- Joins a 20 inch screen to its support arm on the side of a machine.
- Datum: the screen's centre, seen from the front.
- Screen: VESA 75, four M4 threads at ±37.5 mm. A 5 mm stand for the keyboard, 125 mm wide, is clamped between the screen and this part by the same screws, put in from behind.
- Arm: 40 mm square steel tube, its end square to this part, its axis 96 mm left of the datum at the same height.
- Worst load: someone pushes the screen's right edge, 234 mm from the centre, with 100 N.
- Indoors, in reach of hands.
- 120 a year.

Arm and screen are 96 mm out of line, so the plate is a short sideways lever. It is flat S235, 174 × 100 × 6 mm, laser cut. It runs from 8 mm beyond the tube, which gives the weld a ledge, to 12.5 mm beyond the right-hand screws.

The push bends it most beside the tube, 310 mm from the hand: 31,000 N mm. If only the tube's 40 mm of height carried that, the stress would be 31,000 / 240 = 129 MPa against 235; the full 100 mm brings it nearer 52. Stiffness to the hand comes from the same 6 mm.

The nearest screw heads sit 35 mm from the tube, so a key reaches them from behind. The four holes are 4.5 mm. Corners are rounded to 6 mm, and the plate is tumbled before it is welded and coated with the arm.

CAD program (CadQuery, mm):

```python
"""Arm front plate."""

import cadquery as cq

CLEARANCE = {3: 3.4, 4: 4.5, 5: 5.5, 6: 6.6, 8: 9, 10: 11}
VESA = 75  # VESA 75
ARM_PLATE_T = 6


def make_arm_front_plate():
    plate = (
        cq.Workplane("XZ")
        .center(-37, 0)
        .rect(174, 100)
        .extrude(-ARM_PLATE_T)
        .edges("|Y")
        .fillet(6)
    )
    holes = (
        cq.Workplane("XZ")
        .rarray(VESA, VESA, 2, 2)
        .circle(CLEARANCE[4] / 2)
        .extrude(-ARM_PLATE_T)
    )
    return plate.cut(holes)


result = make_arm_front_plate()
```
